An air cylinder swings the brush arm of a wafer scrubber, and its fixed end pivots on a post that hangs from the underside of a 9.5 mm aluminium slide, through which there is one 4.5 hole. The cylinder's eye is 7.8 thick, turns on a 5 mm shoulder screw with an M4 thread 6 long, and is centred 30 below the slide, just under the lever that it drives; its 20 mm barrel starts 12 from the pivot's axis and reaches up to 20 below the slide. With a 16 bore at 5.5 bar it pushes or pulls sideways with up to 110 N at every swing, in a dry space under the wet chamber; 80 posts a year are wanted.

The eye's middle is 30 down and the shoulder screw needs 4 of that, so the post is 26 long.

The side force acts 30 below the slide and tries to tip the post: 110 x 30 = 3300 N mm. One M4 screw holds it, pulling against the post's rim, so the diameter sets the screw's load. At 12.7 it is 3300 / 6.35 = 520 N, or about 60 MPa in the thread. The post itself sees 17 MPa. The same diameter stays 5.6 clear of the cylinder's barrel.

It is cut from stainless bar, drilled, tapped and parted, and the bar's own surface stays as it is. Stainless steel needs no coating, and its threads stand the repeated load better than aluminium's.

One M4 thread runs right through. The screw from the slide takes 6.5 of it at the top and the shoulder screw 6 at the bottom, so the two never meet.

The part in FreeCAD (millimetres):

```python
"""Cylinder post. z = 0 is its lower end, 26 below the slide."""

import FreeCAD as App
import Part
from FreeCAD import Vector

PILLAR_D = 12.7
SLIDE_Z = 600
LEVER_Z = (574, 599.4)

height = SLIDE_Z - LEVER_Z[0]
post = Part.makeCylinder(PILLAR_D / 2, height)
bore = Part.makeCylinder(4 / 2, height)

result = post.cut(bore)
Part.show(result)
```
